This ring retains the tool flange's bearings in a robot wrist and keeps grease in and welding dust out. From the front face of the front bearing, forward: the wrist body has an M40 × 1 internal thread from 0 to 8 mm, where the body ends with an outside diameter of 45 mm. The bearings are 25 × 37 × 7 mm, and their outer rings and spacer must be clamped back against a shoulder. The flange's 28 mm neck passes through the middle and needs a 28 × 37 × 4 mm lip seal; its 50 mm disc turns from 15 mm onward. Gear thrust pushes the bearings forward with 0.4 kN. One serves each robot, 1,200 a year.

Clamping and sealing share 15 mm of length, so one threaded ring does both. It is turned from C45 tube and painted where it shows.

A 36.8 mm nose, 2 mm long, presses on the outer ring only. The 33 mm bore stays clear of the turning inner ring. Next come 4.5 mm of M40 × 1 thread and a 38.4 mm relief. The fine thread leaves about 3 mm of wall over the bore.

The head starts at 8.5 mm, half a millimetre ahead of the body's end, so the nut bottoms on the bearings and not on the body. It is 45 mm across, flush with the body, and ends at 14 mm, which leaves 1 mm to the turning disc.

A 37 mm recess, 4.5 mm deep, holds the seal. There is no room for spanner flats, so two 3 mm blind holes in the rim take a hook spanner. They stop 2 mm short of the seal's seat. Thread lock holds the setting.

The model, in build123d:

```python
"""Flange nut. z runs forward from the wrist's centre; the front face of the front bearing, the brief's 0, lies at z = 58."""

from functools import cache
from build123d import *

LEAD_IN = 0.5
SNUG = 0.01
CENTRE = ((0, 0),)
TILT_NECK = 45
TILT_END = 66
FLANGE_SEAT = (25 + SNUG, 19, 58)
FLANGE_HEAD = 73
NUT_THREAD = (40, 1)
FLANGE_NUT = [(36.8, FLANGE_SEAT[2], 60), (NUT_THREAD[0], 60, 64.5), (38.4, 64.5, TILT_END + 0.5), (TILT_NECK, TILT_END + 0.5, FLANGE_HEAD - 1)]
NEAR, FAR = Plane.XZ, Plane((0, 0, 0), (-1, 0, 0), (0, 1, 0))  # z outward on each side of the arm


def polygon(points, plane=Plane.XY, corner=0):
    with BuildSketch(plane) as outline:
        with BuildLine():
            Polyline(*points, close=True)
        make_face()
        if corner:
            fillet(outline.vertices(), corner)
    return outline.sketch


def disc(d, z0, z1, at=CENTRE, plane=Plane.XY, mode=Mode.ADD):
    with Locations(*[plane.location * Pos(x, y, (z0 + z1) / 2) for x, y in at]):
        Cylinder(d / 2, abs(z1 - z0), mode=mode)


def bore(d, z0, z1, at=CENTRE, plane=Plane.XY):
    disc(d, z0, z1, at, plane, Mode.SUBTRACT)


def revolved(points, mode=Mode.ADD):
    revolve(polygon(points, Plane.XZ), Axis.Z, mode=mode)


def turned(outside, inside=(), edge=LEAD_IN):
    """A body of steps (diameter, from, to) about z, with its outer corners chamfered."""
    inside = inside or [(0, outside[0][1], outside[-1][2])]
    points = [Vector(d / 2, z) for d, *span in outside for z in span] + [Vector(d / 2, z) for d, *span in inside for z in span][::-1]
    profile = []
    for a, b, c in zip(points[-1:] + points, points, points[1:] + points[:1]):
        if b.X > 0 and (b - a).cross(c - b).Z > 0 and min((b - a).length, (c - b).length) > 1.9 * edge:
            profile += [b + (a - b).normalized() * edge, b + (c - b).normalized() * edge]
        else:
            profile.append(b)
    revolved([p for k, p in enumerate(profile) if p != profile[k - 1]])


@cache
def make_flange_nut():
    back, (_, head, front) = FLANGE_NUT[0][1], FLANGE_NUT[-1]
    with BuildPart() as nut:  # M40 x 1, with thread lock; it clamps both outer rings against the tilt body's shoulder, and carries the seal
        turned(FLANGE_NUT, [(33, back, head + 1), (37, head + 1, front)], 0.3)
        for side in (NEAR, FAR):  # for a hook spanner
            bore(3, TILT_NECK / 2 - 2, TILT_NECK, [(0, (head + front) / 2)], side)
    return nut.part


result = make_flange_nut()
```
